Flux-cored solder wire of 0.5 to 1.0 mm spits when it melts unless the flux can vent. This part turns with the feed wheel, drives the wire and pierces it on the way. It sits on an 8 mm hub between two discs of 19.4 mm diameter, under a nut. Opposite, on an axis 20 mm away, a wheel of 20 mm diameter presses the wire in a V groove against it with about 20 N. The groove's middle lies 0.075 mm from the face of the disc next to the gear. Wire speed is up to 50 mm/s. One is fitted in each machine, 300 a year, and it should be cheap to replace.

The edge has to stay sharp in solder and flux, and the part is flat, so it is laser-cut from hard spring steel strip, 0.5 mm thick. Its points are then ground to a bevel together on an arbor.

There are 24 points on a 20 mm circle, so the wire is pierced every 2.6 mm. Each point narrows from 1.1 mm at its root to 0.26 mm at its tip. The bevel is on one side only and leaves an edge less than 0.2 mm thick against the flat face. That puts the edge in line with the groove's middle.

The points stand 0.3 mm out of the discs. The discs therefore limit the cut to 0.3 mm. The disc next to the gear, on which the flat face lies, supports the thin steel almost to its tips; the other touches it only up to the start of the bevel, at 9.1 mm radius. The roots, at 9 mm radius, lie hidden between them. The 8.1 mm bore slips over the hub, and the nut's clamping carries the torque.

CAD program (build123d, mm):

```python
"""Blade. Its bevelled points pierce the wire, which vents the flux"""

from math import cos, radians, sin
from build123d import *

MODULE = 0.8
WHEEL_TEETH = 25
WHEEL_R = MODULE * WHEEL_TEETH / 2
HUB_D = 8
BLADE_T = 0.5
BLADE_POINTS = 24
BLADE_ROOT = 9
BLADE_EDGE = 0.15
POINT_ANGLES = (0.75, 3.5)  # half a point, at its tip and its root


def turned(*profile, mode=Mode.ADD):
    """Revolves (radius, z) corners about Z."""
    with BuildSketch(Plane.XZ) as half:
        Polygon(*profile, align=None)
    revolve(half.sketch, Axis.Z, mode=mode)


def polar(r, angle):
    """A point at an angle from upright, toward +x."""
    return r * sin(radians(angle)), r * cos(radians(angle))


def blade_outline():
    step, (tip, root) = 360 / BLADE_POINTS, POINT_ANGLES
    flanks = ((BLADE_ROOT, -root), (WHEEL_R, -tip), (WHEEL_R, tip), (BLADE_ROOT, root))
    with BuildSketch() as outline:
        Polygon(*[polar(r, step * k + a) for k in range(BLADE_POINTS) for r, a in flanks][::-1], align=None)
        Circle(HUB_D / 2 + 0.05, mode=Mode.SUBTRACT)
    return outline.sketch


with BuildPart() as part:
    extrude(blade_outline(), BLADE_T)
    turned((0, 0), (WHEEL_R + 0.1, 0), (WHEEL_R + 0.1, BLADE_EDGE), (BLADE_ROOT + 0.1, BLADE_T), (0, BLADE_T), mode=Mode.INTERSECT)

result = part.part
```
